We need the lower end of a pan motor unit: it centres the lower bearings and carries encoder and brake. It hangs in a dry pedestal and must pass a Ø190 bore. Heights are from the motor housing's lower face, angles from its dowel.

- Housing: Ø188 outside, bore Ø170, six M4 on Ø179 from 30°, Ø4 dowel at 0°. Windings (Ø126 to 160) end at +4, the stator at +12.
- Steel bearing liner, shrunk in: Ø122.1, -34 to -2.
- Shaft nut: Ø105, turning, -58 to -34.
- Encoder head: Ø129.96 x 10, seat at -60, four M3 on Ø120 from 45°, Ø4 dowel at 0°; its Ø4 lead leaves at 90°, -67.
- Brake: Ø156 flange at -76, pilot Ø129.96 x 2, four M5 on Ø144 from 45°, Ø4 dowel at 0°.

It takes 0.9 kN sideways from the bearings and 30 N m from the brake. Quantity: 60 a year.

The bearings must line up with those at the other end of the motor. The shield is therefore turned from 6061 tube, with the liner's bore, the spigot and the shoulder behind it cut in one chucking, then anodised.

A 10 mm flange seats on the housing metal to metal. The spigot is 10 mm long and stops 2 mm short of the stator, so it never presses on it. Its Ø164 bore clears the windings.

Below the flange a Ø158 barrel leaves 18 mm of metal round the liner, which rests on a ledge of Ø111. That bore also clears the turning nut by 3 mm. One Ø130 bore centres both encoder and brake. The brake's 30 N m is only 417 N on its Ø144 screw circle. The encoder's lead lies in an open notch, 8 wide and 13 deep, which the brake then covers.

The model, in build123d:

```python
"""End shield. z = 0 is the face that takes the brake; the motor housing's lower face, the brief's datum, is at z = 76."""

import math
from typing import NamedTuple
from build123d import *

PILOT_PLAY = 0.04
LARGE_PILOT_PLAY = 0.15
SLIDE_PLAY = 0.03
DOWEL_GRIP = 0.03
DOWEL_DEPTH = 7
LEAD_IN = 0.5
HOLE_CHAMFER = 0.3
RING_RAMP = (0.7, 2)
GROOVE_W = 3.15
GROOVE_DEPTH = 2
PITCH = {3: 0.5, 4: 0.7, 5: 0.8, 6: 1, 8: 1.25, 10: 1.5}
CLEARANCE = {3: 3.4, 4: 4.5, 5: 5.5, 6: 6.6, 8: 9, 10: 11}
COUNTERBORE = {4: 8, 5: 9.5, 6: 11}
CONE_TOP = 364
PEDESTAL_TOP = 376
RECESS_D = 216
HOUSING_CIRCLE = 144
PAN_UPPER = (100, 140, 20)
PAN_LOWER = (80, 110, 16)
UPPER_LINER_D = 152
LOWER_LINER_D = 122
LINER_LIP = 3  # the thickness of the upper liner's lip, under the upper bearings


class Motor(NamedTuple):
    """A frameless torque motor: diameters from the outside in, the stack's length, and its torques in N m."""
    d: float
    stator_bore: float
    rotor_d: float
    bore: float
    stack: float
    rated: float
    peak: float


PAN_MOTOR = Motor(170, 126, 124, 90, 50, 20, 50)
WINDING_ROOM = 10
STATOR_SHOULDER = 3
MOTOR_WALL = 9
HOUSING_TOP, HOUSING_NECK_D, UPPER_SHOULDER_D = 388, 212, 128
UPPER_TOP, PAN_STATOR_TOP, SHIELD_FACE, LOWER_TOP, PAN_END = 380, 324, 262, 260, 202
UPPER_BOTTOM = UPPER_TOP - 2 * PAN_UPPER[2]
LOWER_BOTTOM = LOWER_TOP - 2 * PAN_LOWER[2]
SHIELD_T = 10
SHIELD_SPIGOT = 10
BARREL_D = 158
ENCODER_D = 130
ENCODER_T = 10
ENCODER_CIRCLE = 120
BRAKE_FACE = 16
LEAD_NOTCH_SIZE = (8, 13)
FLIP = Rot(180, 0, 0)


def level(z):
    return Plane.XY.offset(z)


def polar(r, angle):
    return r * math.cos(math.radians(angle)), r * math.sin(math.radians(angle))


def ring(d, count, start=0):
    """Places evenly spaced on a circle of diameter d."""
    return [polar(d / 2, start + 360 * k / count) for k in range(count)]


def outline(points, plane=Plane.XZ):
    """A sketch of straight lines through the points."""
    with BuildSketch(plane) as sketch:
        with BuildLine():
            Polyline(*points, close=True)
        make_face()
    return sketch.sketch


class Holes(NamedTuple):
    """A pattern of equal holes that start in a face and run depth along its normal (against it, if negative)."""
    face: Plane
    places: list
    depth: float
    d: float
    kind: str = "plain"
    blind: bool = False
    sink_d: float = 0
    sink: float = 0

    @property
    def seats(self):
        """The mouth of each hole, z pointing out of the metal."""
        return [self.face.location * Pos(x, y) * (FLIP if self.depth > 0 else Location()) for x, y in self.places]

    @property
    def drill_d(self):
        return {"tapped": round(self.d - PITCH.get(self.d, 0), 1), "reamed": round(self.d - 0.2, 1)}.get(self.kind, self.d)

    @property
    def drill_depth(self):
        return abs(self.depth) + self.blind * (2.5 * PITCH[self.d] if self.kind == "tapped" else 1)


def tapped(face, places, depth, m, blind=True):
    return Holes(face, places, depth, m, "tapped", blind)


def reamed(face, places, depth, d, blind=True):
    return Holes(face, places, depth, d, "reamed", blind)


def pressed(face, places, way, d):
    """The holes into which dowels are pressed, along the face's normal (1) or against it (-1)."""
    return reamed(face, places, way * DOWEL_DEPTH, d - DOWEL_GRIP)


def located(face, places, depth, d, blind=True):
    """The holes that slide onto dowels."""
    return reamed(face, places, depth, d + SLIDE_PLAY, blind)


def clear(face, places, depth, m, sink=0):
    """Clearance holes. With a counterbore, they start at its bottom, the seat of the screw's head."""
    return Holes(face, places, depth, CLEARANCE[m], sink_d=COUNTERBORE[m] if sink else 0, sink=sink)


def hole_shape(holes):
    """The metal that one hole takes away, below its mouth at the origin."""
    r, depth, core = holes.d / 2, abs(holes.depth), holes.drill_d / 2
    if holes.sink:
        wall = [(0, holes.sink), (holes.sink_d / 2, holes.sink), (holes.sink_d / 2, 0), (r, 0)]
    elif holes.kind == "plain":
        wall = [(0, 0), (r, 0)]
    else:
        bevel = holes.sink_d / 2 - r if holes.kind == "countersunk" else HOLE_CHAMFER
        wall = [(0, 0), (r + bevel, 0), (r, -bevel)]
    point = core / math.tan(math.radians(59))
    floor = [(core, -depth), (core, -holes.drill_depth), (0, -holes.drill_depth - point)] if holes.blind else [(0, -depth)]
    with BuildPart() as shape:
        revolve(outline([*wall, (r, -depth), *floor]), Axis.Z)
    return shape.part


def drill(*patterns):
    """Cuts hole patterns into the part that is being built."""
    for holes in patterns:
        shape = hole_shape(holes)
        add([seat * shape for seat in holes.seats], mode=Mode.SUBTRACT)


class Turned(NamedTuple):
    """A turned piece along its joint's axis. Steps are (diameter, where it ends); grooves are (root diameter, start, width);
    ramps are the long lead-ins for seals, as (diameter, station): (radius, length)."""
    start: float
    outside: tuple
    inside: tuple
    grooves: tuple = ()
    ramps: dict = {}

    @property
    def place(self):
        return Pos(0, 0, self.start)

    def face(self, station):
        return level(station - self.start)

    def contour(self, side):
        """(radius, z) along the outside (1) or the bore (-1), with a lead-in on every edge."""
        steps = self.outside if side > 0 else self.inside
        starts = [self.start, *(end for _, end in steps)]
        points = []
        for k, (d, end) in enumerate(steps):
            low, high, r = starts[k] - self.start, end - self.start, d / 2
            free_low = k == 0 or side * (d - steps[k - 1][0]) > 2 * LEAD_IN
            free_high = k == len(steps) - 1 or side * (d - steps[k + 1][0]) > 2 * LEAD_IN
            (low_r, low_z), (high_r, high_z) = (self.ramps.get((d, station), (LEAD_IN, LEAD_IN)) for station in (starts[k], end))
            points += [(r - side * low_r, low), (r, low + low_z)] if free_low else [(r, low)]
            points += [(r, high - high_z), (r - side * high_r, high)] if free_high else [(r, high)]
        return points

    def section(self):
        with BuildSketch(Plane.XZ) as half:
            add(outline(self.contour(1) + self.contour(-1)[::-1], Plane.XY))
            for root, start, width in self.grooves:
                with Locations((root / 2, start - self.start)):
                    Rectangle(GROOVE_DEPTH + LEAD_IN, width, align=Align.MIN, mode=Mode.SUBTRACT)
        return half.sketch


def seal_groove(d, low, high):
    """The O-ring groove in the middle of a spigot."""
    return d - 2 * GROOVE_DEPTH, (low + high - GROOVE_W) / 2, GROOVE_W


HOUSING_DOWEL_PLACES = ring(HOUSING_CIRCLE, 1)
ENCODER_PLACES = ring(ENCODER_CIRCLE, 4, 45)
BRAKE_PLACES = ring(HOUSING_CIRCLE, 4, 45)
ENCODER_DOWEL_HOLE = located(level(0), ring(ENCODER_CIRCLE, 1), ENCODER_T, 4, blind=False)


def lead_notch(face):
    """The way for the encoder's lead through the rim that the brake covers."""
    width, _ = LEAD_NOTCH_SIZE
    with BuildSketch(face) as notch, Locations((0, -(BARREL_D + ENCODER_D) / 4)):
        SlotCenterToCenter((BARREL_D - ENCODER_D) / 2 + 2, width, rotation=90)
    return notch.sketch


PAN_BODY_D = PAN_MOTOR.d + 2 * MOTOR_WALL
LINER_SEAT = UPPER_BOTTOM - LINER_LIP
SHIELD_TOP = SHIELD_FACE + SHIELD_SPIGOT
PAN_HOUSING = Turned(
    SHIELD_FACE,
    ((PAN_BODY_D, CONE_TOP), (RECESS_D - LARGE_PILOT_PLAY, PEDESTAL_TOP), (HOUSING_NECK_D, HOUSING_TOP)),
    ((PAN_MOTOR.d, PAN_STATOR_TOP), (PAN_MOTOR.d - 2 * STATOR_SHOULDER, PAN_STATOR_TOP + WINDING_ROOM), (UPPER_SHOULDER_D, LINER_SEAT), (UPPER_LINER_D, HOUSING_TOP)),
    (seal_groove(RECESS_D - LARGE_PILOT_PLAY, CONE_TOP, PEDESTAL_TOP),), {(UPPER_LINER_D, HOUSING_TOP): RING_RAMP})
END_SHIELD = Turned(
    PAN_END - BRAKE_FACE,
    ((BARREL_D, SHIELD_FACE - SHIELD_T), (PAN_BODY_D, SHIELD_FACE), (PAN_MOTOR.d - PILOT_PLAY, SHIELD_TOP)),
    ((ENCODER_D, PAN_END), (PAN_LOWER[1] + 1, LOWER_BOTTOM), (LOWER_LINER_D, SHIELD_FACE), (PAN_MOTOR.d - 2 * STATOR_SHOULDER, SHIELD_TOP)))
SHIELD_PLACES = ring(PAN_MOTOR.d + MOTOR_WALL, 6, 30)
SHIELD_DOWEL_SEAT = pressed(PAN_HOUSING.face(SHIELD_FACE), ring(PAN_MOTOR.d + MOTOR_WALL, 1), 1, 4)
SHIELD_HOLES = clear(END_SHIELD.face(SHIELD_FACE), SHIELD_PLACES, -SHIELD_T, 4)
SHIELD_DOWEL_HOLE = located(END_SHIELD.face(SHIELD_FACE), SHIELD_DOWEL_SEAT.places, -SHIELD_T, 4, blind=False)
SHIELD_ENCODER_TAPS = tapped(END_SHIELD.face(PAN_END), ENCODER_PLACES, 7.5, 3)
SHIELD_BRAKE_TAPS = tapped(END_SHIELD.face(END_SHIELD.start), BRAKE_PLACES, 11.5, 5)
SHIELD_END_DOWELS = [pressed(SHIELD_ENCODER_TAPS.face, ENCODER_DOWEL_HOLE.places, 1, 4), pressed(SHIELD_BRAKE_TAPS.face, HOUSING_DOWEL_PLACES, 1, 4)]
SHIELD_BRAKE_FACE = Plane(FLIP)

with BuildPart() as shield:
    revolve(END_SHIELD.section(), Axis.Z)
    extrude(lead_notch(SHIELD_BRAKE_FACE), -LEAD_NOTCH_SIZE[1], mode=Mode.SUBTRACT)
    drill(SHIELD_HOLES, SHIELD_DOWEL_HOLE, SHIELD_ENCODER_TAPS, SHIELD_BRAKE_TAPS, *SHIELD_END_DOWELS)

result = shield.part
```
